This part ties the two side plates of a small bench press to each other and to its base plate. Each press has one at the front and one at the back, so 6,000 are needed a year.

- The side plates stand 133 mm apart on the base. An M5 screw comes through each, 6 mm above the base, and reaches 8 mm inward.
- Two M4 screws, 48 mm either side of the middle, enter from above and take nuts under the 3 mm base.
- When someone shoves the press's handle, the part is pulled up from the base with about 100 N.
- Indoor use, away from the heater.

The load is slight. With 50 N at each M4 screw, 18.5 mm from the nearer plate, the bar bends to about 5 MPa, so 6061-T6 aluminium is ample and taps easily.

A 12 mm square section puts the end threads on the bar's own centre line, 6 mm above the base, and gives flat faces for base and screw heads. The bar is sawn to 133 mm, which sets the distance between the plates.

Each end is drilled 11 mm deep and threaded M5 for 9.5 mm, more than the screw's 8 mm. The two 4.5 mm cross holes leave the M4 screws some play to line up with the base, and they stay clear of the end holes. The long edges are rounded to 1 mm. Drilling and tapping are done in a jig, and the threads are masked from the black powder coat.

CAD program (OpenSCAD, mm):

```openscad
// Floor bar, built about its own middle: z = 0 is 6 mm above the base, and y runs from plate to plate.

$fn = 96;

BAR = 12;
BAR_R = 1;
SPAN = 133;
FLOOR_SCREWS = [-48, 48];
END_HOLE = [5, 9.5, 11];  // thread, its depth, depth of the drill
DRILL_CONE = 0.6;  // a drill's point, per mm of radius
PITCH = [[3, 0.5], [4, 0.7], [5, 0.8], [8, 1.25], [12, 1.75]];
CLEAR = [[3, 3.4], [4, 4.5], [5, 5.5], [8, 9]];
eps = 0.01;

// The room of a blind tapped hole, from z = 0 down.
module tapped(d, thread, depth) {
    core = (d - lookup(d, PITCH)) / 2;
    rotate_extrude()
        polygon([
            [0, eps], [d / 2, eps], [d / 2, -thread], [core, -thread],
            [core, -depth], [0, -depth - DRILL_CONE * core]
        ]);
}

module end_hole() {
    translate([0, SPAN / 2, 0])
        rotate([-90, 0, 0])
            tapped(END_HOLE[0], END_HOLE[1], END_HOLE[2]);
}

module tie_bar() {
    difference() {
        rotate([90, 0, 0])
            linear_extrude(height = SPAN, center = true)
                offset(r = BAR_R)
                    square(BAR - 2 * BAR_R, center = true);
        end_hole();
        mirror([0, 1, 0]) end_hole();
    }
}

d = lookup(4, CLEAR);

difference() {
    tie_bar();
    for (y = FLOOR_SCREWS)
        translate([0, y, 0])
            cylinder(d = d, h = BAR + 2 * eps, center = true);
}
```
